A servo reads its position from a potentiometer under the output gear. This part joins the two, and any looseness in it becomes steering error. Heights are from the mouth of the gear's socket, which faces down.

- Socket: 5.4 mm round with two flats 3.8 mm apart, 3.2 mm deep.
- Potentiometer shaft: 3 mm round with two flats 1.8 mm apart. It enters from below on the same axis and ends at 2.6 mm. Its flats line up with the socket's at zero.
- The part goes into the gear first; the shaft is then pushed in by hand force, about 30 N.
- Torque is negligible.
- It must be impossible to fit with a wrong zero. The potentiometer is centred before the gear goes on; if the gear is half a turn out, its stop lug keeps the next gear from going in.
- Make 100,000 a year.

No play is allowed on either side, yet a plain tight hole would be unpredictable, because pressing the part into the socket also closes its hole. So the two jobs are separated.

The outside is 0.08 mm over the socket, 5.48 mm round and 3.88 over the flats, and stays put. The hole is 0.15 mm clear of the shaft all round. Only four short crush ribs touch the shaft's flats, with 1.76 mm between them before pressing, against 1.8 on the shaft. They stand on the wall that the socket presses in, so its 0.08 mm leaves about 1.68 between them and a squeeze of about 0.12 on the shaft. They yield, which limits the push; whether it stays near the 30 N asked is to be tested with the part in its socket. If it is too high, 1.84 mm between the ribs before pressing brings the squeeze down to about 0.04.

The flats lie parallel inside and out. Turned half round in the socket, the part gives the same zero. The flats would still let the gear, with the part in it, go onto the shaft half a turn out; the gear's stop lug rules that out, because the next gear then won't go in.

It is 3 mm long, with 0.3 mm lead-ins at the top outside and the bottom inside, where each partner enters. Acetal is springy and moulds this small section accurately.

The part in FreeCAD (millimetres):

```python
"""Coupler. Its flats lie parallel inside and out, so it gives the same zero either way round.

z = 0 is its lower end, which lies 0.2 above the socket's mouth once the part is pressed home.
"""

import math

import FreeCAD as App
import Part
from FreeCAD import Vector

LEAD_IN = 0.3
SOCKET_D = 5.4
SOCKET_AF = 3.8
COUPLER_L, SOCKET_PRESS, FLATS_PRESS = 3, 0.08, 0.04  # tight on both sides, so that the feedback has no play
COUPLER_PLAY, GRIP_PITCH, GRIP_Z = 0.15, 1.5, 0.8  # the socket closes the coupler's hole: it is clear all round, and four crush ribs grip the flats
CRUSH_RIB_R = 0.5
POT_SHAFT_D = 3
POT_FLATS = 1.8


def crush_rib(low, high):
    """A round rib along z with a lead-in at each end; all but its crest lies within a wall."""
    rib = Part.makeCylinder(CRUSH_RIB_R, high - low, Vector(0, 0, low))
    return rib.makeChamfer(LEAD_IN, [e for e in rib.Edges if isinstance(e.Curve, Part.Circle)])


def two_flats(diameter, across):
    """A round section with two flats that lie along x."""
    r, y = diameter / 2, across / 2
    x = math.sqrt(r**2 - y**2)
    section = [
        Part.LineSegment(Vector(-x, -y, 0), Vector(x, -y, 0)),
        Part.Arc(Vector(x, -y, 0), Vector(r, 0, 0), Vector(x, y, 0)),
        Part.LineSegment(Vector(x, y, 0), Vector(-x, y, 0)),
        Part.Arc(Vector(-x, y, 0), Vector(-r, 0, 0), Vector(-x, -y, 0)),
    ]
    return Part.Face(Part.Wire([s.toShape() for s in section]))


rib = crush_rib(GRIP_Z, COUPLER_L + LEAD_IN)
coupler = two_flats(SOCKET_D + SOCKET_PRESS, SOCKET_AF + SOCKET_PRESS).extrude(Vector(0, 0, COUPLER_L))
coupler = coupler.makeChamfer(LEAD_IN, [e for e in coupler.Edges if e.CenterOfMass.z > COUPLER_L - 0.01])

hole = two_flats(POT_SHAFT_D + 2 * COUPLER_PLAY, POT_FLATS + 2 * COUPLER_PLAY).extrude(Vector(0, 0, COUPLER_L))
grip_y = (POT_FLATS - FLATS_PRESS) / 2 + CRUSH_RIB_R
for x in (-GRIP_PITCH / 2, GRIP_PITCH / 2):
    for y in (-grip_y, grip_y):
        hole = hole.cut(rib.translated(Vector(x, y, 0)))
coupler = coupler.cut(hole)

# the edges of the hole's lower mouth
mouth = [e for e in coupler.Edges if e.CenterOfMass.z < 0.01 and e.Vertexes[0].Point.Length < SOCKET_AF / 2]
coupler = coupler.makeChamfer(LEAD_IN, mouth)

result = coupler
Part.show(result)
```
